- Job: one of two side plates on a child's scooter deck. The folding neck turns between them and locks to them.
- Datum: the pivot axis (8 mm bolt), 11 mm above the deck's top.
- Inner face 12.6 mm from the scooter's centre plane.
- Deck: its front edge is 14 mm ahead of the pivot. The 2.2 mm skin may be slotted. Below it a rail's side wall stands 16.7 mm from the centre plane and reaches 16 mm below the deck's top.
- Lock pin, 7.95 mm, sprung towards the pivot. Riding: centre at 42 mm, forward and 50° above the deck. Folded: at 47 mm, 82° further back. Drawn out: at 56 mm, free to swing across.
- The lock must stay free of play as it wears.
- Load: 2.4 kN from the pin, square to its radius, when riding.
- The grip sheet starts 52 mm behind the pivot.
- Outdoor use; 200,000 a year.

The plate has to turn a pin force into a moment on the deck: 2.4 kN × 42 mm = 101 N·m. I use 4 mm 6061-T6, which just fits between the neck and the rail's wall, and weld it on. The foot is about 62 mm long, so the stress there is 101,000/2,500 = 40 MPa, safe even in weld-softened metal.

A tab 48 mm long passes through the deck's skin and lies against the rail, so it can be welded from below as well.

Each notch has flanks tapered 4° a side. The pin wedges between them and can sink 2 mm deeper as they wear. The rim's radius is 51 mm, which the drawn pin clears by 1 mm. The notch mouths are rounded to guide the pin in.

The outline is flat and has no handed features, so one blanking tool serves both sides. The pivot holes are reamed in line after welding, because the heat moves the plates.

The part in FreeCAD (millimetres):

```python
"""Cheek."""

import math
import FreeCAD as App
import Part
from FreeCAD import Vector

BOLT_D = 7.95
PIVOT_HOLE = 8
PIVOT_H = 11
NECK_SLOPE = 50
FOLD = 82
CHEEK_T = 4
CHEEK_R = 51
CHEEK_FRONT = 17.5
CHEEK_END = 48
TAB = (-6, 42)
TAB_H = 12
LOCK_R = 42
LOCK_FOLDED_R = 47
NOTCH_TAPER, NOTCH_WEAR = 4, 2  # the sprung pin wedges between the flanks, and sinks deeper as they wear


def sin(angle):
    return math.sin(math.radians(angle))


def cos(angle):
    return math.cos(math.radians(angle))


def polar(r, angle, centre=Vector(0, 0, 0)):
    return centre + Vector(r * cos(angle), r * sin(angle), 0)


def lock_notch(r):
    """Along x, with both flanks on the lock pin at that radius."""
    centre, radius = Vector(r - NOTCH_WEAR, 0, 0), BOLT_D / 2 - NOTCH_WEAR * sin(NOTCH_TAPER)
    low = polar(radius, -90 - NOTCH_TAPER, centre)
    high = polar(radius, 90 + NOTCH_TAPER, centre)
    flanks = Part.makePolygon([low, polar(CHEEK_R, -NOTCH_TAPER, low), polar(CHEEK_R, NOTCH_TAPER, high), high])
    root = Part.Arc(high, polar(radius, 180, centre), low).toShape()
    return Part.Face(Part.Wire(flanks.Edges + [root])).extrude(Vector(0, 0, CHEEK_T))


hole = PIVOT_HOLE

riding = 180 - NECK_SLOPE
foot = Vector(-(CHEEK_FRONT - PIVOT_H * cos(NECK_SLOPE)) / sin(NECK_SLOPE), -PIVOT_H, 0)
outline = Part.makePolygon([
    foot,
    Vector(CHEEK_END, -PIVOT_H, 0),
    Vector(CHEEK_END, 2 * CHEEK_R, 0),
    polar(2 * CHEEK_R, riding, foot),
    foot,
])
bounds = Part.Face(outline).extrude(Vector(0, 0, CHEEK_T))
cheek = Part.makeCylinder(CHEEK_R, CHEEK_T).common(bounds)

for angle, r in ((riding, LOCK_R), (riding - FOLD, LOCK_FOLDED_R)):
    cheek = cheek.cut(lock_notch(r).rotated(Vector(0, 0, 0), Vector(0, 0, 1), angle))


def upright(edge):
    return abs(edge.CenterOfMass.z - CHEEK_T / 2) < 0.01


def on_rim(edge):
    c = edge.CenterOfMass
    return abs(math.hypot(c.x, c.y) - CHEEK_R) < 0.01 and c.x < CHEEK_END - 1


cheek = cheek.makeFillet(2, [e for e in cheek.Edges if upright(e) and on_rim(e)])

low = -PIVOT_H - TAB_H  # the tab goes through the deck and lies on its rail
tab = Part.makeBox(TAB[1] - TAB[0], TAB_H, CHEEK_T, Vector(TAB[0], low, 0))
tab = tab.makeFillet(2, [e for e in tab.Edges if upright(e) and abs(e.CenterOfMass.y - low) < 0.01])
cheek = cheek.fuse(tab).cut(Part.makeCylinder(hole / 2, CHEEK_T)).removeSplitter()

result = cheek
Part.show(result)
```
